- Closes one end of a robot's battery box against spray; comes off by hand once its screws are out. 60 a year.
- Datum: the box's end face, its inside floor and its middle. Distances run outward, up and to the sides.
- The box's side walls stand upright, ±213 mm inside and ±215 mm outside, or ±217 mm over a collar that ends 358 mm up. The body's flat side goes on from 368 mm up, flush with the box's end.
- Two battery runners stick out 23 mm at ±170 mm, lying on the floor's level. Each has an M5 thread from below, 13 mm out.
- Two blocks on the body, 20 mm deep, have M5 threads facing sideways at ±223 mm, 10 mm out and 376 mm up.
- Above it runs a side band, with its underside 474 mm up and its face 56 mm out.
- A snap-in flush pull needs an opening of 98 × 22 mm and 16 mm of depth.
- The battery is held by other parts and does not load the door.

The door carries nothing, so it can be a light pan: 2 mm 5052 sheet with a face and four flanges that reach back to the box. It is laser-cut, bent and powder coated. The flanges meet at open corners and need no welding. In the brake the two sides go up first and the overhanging top last.

At its foot the face stands 26 mm out, just past the runners' ends. It leans outward to 53 mm at the top, so that it meets the band close to the band's face.

The bottom flange lies under the runners and takes two screws from below. One screw through each side flange enters the blocks. All four heads stay off the face, which has only the opening for the pull, near the top where a hand reaches it most easily.

The side flanges spread from ±213 mm at the foot to ±225 mm at the top, but the box's walls are upright: from 156 mm up, bare flanges would let spray in through a gap beside each wall, 5 mm wide at the collar's top and 7 mm above it. So a strip of closed-cell foam, 10 × 10 mm, is bonded inside each side flange after coating, from 140 mm up to the block. It stands 2 mm past the flange's edge, which ends 0.5 mm short of the box, and is thus pressed in by 1.5 mm on the end of the box's wall. It is not bonded to the box, and comes off with the door.

CAD program (FreeCAD, mm):

```python
"""Battery door. x runs outward from the robot's middle and z up from the road; the brief's datum lies at (497, 0, 202)."""

import math
import FreeCAD as App
import Part
from FreeCAD import Vector

X = Vector(1, 0, 0)
Y = Vector(0, 1, 0)
Z = Vector(0, 0, 1)
SIDES = (1, -1)
CLEAR = {3: 3.4, 4: 4.5, 5: 5.5, 6: 6.6, 8: 9, 10: 11, 12: 12.5, 16: 16.5}
SKIN, SKIN_BEND = 2, 2
BODY_X = 495
BOX_Z = 202
BOX_X = 497
RUNNER_Y = 170
DOOR_SCREW_X = 510
DOOR_TOP, DOOR_FOOT = (550, 225, 669), (523, 213, BOX_Z)
DOOR_BLOCK, DOOR_BLOCK_Z, DOOR_PULL_Z = (20, 20, 40), 588, 594
PULL_HOLE = (98, 22)


def polygon(*points):
    return Part.Face(Part.makePolygon([*points, points[0]]))


def through(diameter, point, way, reach):
    """A drill along way, to reach on either side of the point."""
    return Part.makeCylinder(diameter / 2, 2 * reach, point - way * reach, way)


def pan(face, rim_x, gap=0.3):
    """A face and the four flanges that run from its edges to the rim at rim_x, with open corners.

    The corners are on the inside of the sheet and run anticlockwise as seen from outside."""
    count = len(face)
    normal = (face[1] - face[0]).cross(face[2] - face[1]).normalize()
    ways = [(face[(i + 1) % count] - face[i]).normalize() for i in range(count)]
    backs = [normal.cross(way) for way in ways]  # from each edge into the face
    ons = [(way * X.dot(way) - X).normalize() for way in ways]  # from each edge into its flange
    angles = [(-back).getAngle(on) for back, on in zip(backs, ons)]
    setbacks = [SKIN_BEND * math.tan(angle / 2) for angle in angles]

    # the flat of the face ends where the bends begin
    flat = []
    for i in range(count):
        along = ways[i] * (setbacks[i - 1] / ways[i].dot(backs[i - 1]))
        down = ways[i - 1] * (setbacks[i] / ways[i - 1].dot(backs[i]))
        flat.append(face[i] + along + down)
    sheet = polygon(*flat).extrude(normal * SKIN)

    solids = []
    for i in range(count):
        j = (i + 1) % count
        way, on = ways[i], ons[i]
        a, b = face[i] + way * gap, face[j] - way * gap
        root = -X * (setbacks[i] / (-X).dot(on))
        flange = polygon(Vector(rim_x, a.y, a.z), Vector(rim_x, b.y, b.z), b + root, a + root)
        solids.append(flange.extrude(on.cross(way) * SKIN))

        first, last = flat[i] + way * SKIN, flat[j] - way * SKIN  # corner reliefs
        wall = normal * SKIN
        section = polygon(first, last, last + wall, first + wall)
        solids.append(section.revolve(first - normal * SKIN_BEND, way, math.degrees(angles[i])))
    return sheet.multiFuse(solids).removeSplitter()


def between(a, b, at, index=0):
    """The point on the line through a and b whose coordinate at index is at."""
    share = (at - a[index]) / (b[index] - a[index])
    return Vector(*[p + (q - p) * share for p, q in zip(a, b)])


(x1, y1, z1), (x0, y0, z0) = DOOR_TOP, DOOR_FOOT
face = [Vector(x1, y1, z1), Vector(x1, -y1, z1), Vector(x0, -y0, z0), Vector(x0, y0, z0)]
door = pan(face, BOX_X + 0.5)  # the foam strips bonded inside the side flanges are left off

# pull hole, square to the face
out = Vector(z1 - z0, 0, x0 - x1).normalize()
centre = Vector(between(DOOR_FOOT, DOOR_TOP, DOOR_PULL_Z, 2).x, 0, DOOR_PULL_Z) + out * SKIN
pull = Part.makeBox(PULL_HOLE[0], PULL_HOLE[1], 10, Vector(-PULL_HOLE[0] / 2, -PULL_HOLE[1] / 2, -5))
pull = pull.makeFillet(2, [e for e in pull.Edges if abs(e.Length - 10) < 1e-6])
pull.Placement = App.Placement(centre, App.Rotation(Y, out.cross(Y), out, "ZXY"))
cuts = [pull]

for side in SIDES:
    # screw into the runner
    cuts.append(through(CLEAR[5], Vector(DOOR_SCREW_X, side * RUNNER_Y, z0), Z, 5))

    # screw into the block, square to the side flange
    up = Vector(0, side * (y1 - y0), z1 - z0).normalize()
    y = between(DOOR_FOOT, DOOR_TOP, DOOR_BLOCK_Z, 2).y
    middle = Vector(BODY_X + SKIN + DOOR_BLOCK[0] / 2, side * y, DOOR_BLOCK_Z)
    cuts.append(through(CLEAR[5], middle - up * (DOOR_BLOCK[2] / 4), (X * -side).cross(up), 5))

result = door.cut(cuts).removeSplitter()
Part.show(result)
```
